In a prosthetic finger the end joint has no drive of its own. This link makes it follow the middle joint, from 11° back to fully bent.

Datum: axis of the middle joint with the finger straight; y toward the back, z toward the tip. The end joint's axis is at z = 24 mm.
- First pin, 1.0 mm: y = 1.70, z = 2.03, fixed in the bone before the joint.
- Second pin, 1.0 mm: y = −2.38, z = 25.66, fixed in the fingertip bone.
- The link runs in a slot 1.1 mm wide.
- A 1.5 mm hinge pin crosses that slot on each joint's axis. At its nearest, with the finger fully bent, the line between the link's pins passes 1.71 mm from a hinge pin's centre.
- Load along the link: up to 60 N in pull and 50 N in push.

It works dry, at room temperature. Two fingers use this length: 40 a year.

The pins are 23.98 mm apart, and the link is a flat bar with an eye at each end.

Push decides the material. At 0.8 mm thick, which leaves 0.15 mm on each side of the slot, a steel bar 1.4 mm wide buckles at π² × 193 000 × 0.060 / 24² = 198 N, four times the load. In a plastic of 2.5 GPa it would give way at under 3 N.

The hinge pins decide the width. With 1.71 mm from centre to line, half a bar of 0.7 and half a pin of 0.75 leave 0.26 mm. A bar as wide as the eyes would strike the pin.

The eyes are 2.6 mm across with 1.05 mm bores. In pull the bar is the weakest section: 60 / (1.4 × 0.8) = 54 MPa, low for 304.

Blanks are laser-cut from sheet, the bores drilled for a true running fit, and the edges tumbled.

The part in FreeCAD (millimetres):

```python
"""Rod, drawn flat: the first pin's bore is at the origin, x runs to the second pin, and z through the thickness."""

import math
import FreeCAD as App
import Part
from FreeCAD import Vector

SMALL_RUNNING = 1.05
ROD_X, ROD_THICK, ROD_WIDTH, ROD_EYE = -1.15, 0.8, 1.4, 1.3
CRANK, ROCKER = (2.65, 40), (2.9, -55)  # radius, and angle from the bone toward its back, at PIP and DIP
MIDDLE_LENGTH = 24


def polar(radius, angle):
    """y and z of a pin that lies at that angle from a bone's axis toward its back."""
    return radius * math.sin(math.radians(angle)), radius * math.cos(math.radians(angle))


def rod_ends(bone_length):
    """x, y and z of the rod's two pins, from the PIP axis."""
    (y0, z0), (y1, z1) = polar(*CRANK), polar(*ROCKER)
    return Vector(ROD_X, y0, z0), Vector(ROD_X, y1, bone_length + z1)


def rod_length(bone_length):
    near, far = rod_ends(bone_length)
    return (far - near).Length


def rod(bone_length):
    length = rod_length(bone_length)
    half = ROD_WIDTH / 2
    x = math.sqrt(ROD_EYE**2 - half**2)  # where the bar's sides meet the eyes
    a, b = Vector(x, -half, 0), Vector(length - x, -half, 0)
    c, d = Vector(length - x, half, 0), Vector(x, half, 0)
    outline = Part.Wire([
        Part.LineSegment(a, b).toShape(),
        Part.Arc(b, Vector(length + ROD_EYE, 0, 0), c).toShape(),
        Part.LineSegment(c, d).toShape(),
        Part.Arc(d, Vector(-ROD_EYE, 0, 0), a).toShape(),
    ])
    part = Part.Face(outline).extrude(Vector(0, 0, ROD_THICK))
    for pin in (Vector(0, 0, 0), Vector(length, 0, 0)):
        part = part.cut(Part.makeCylinder(SMALL_RUNNING / 2, ROD_THICK, pin))
    return part


result = rod(MIDDLE_LENGTH)
Part.show(result)
```
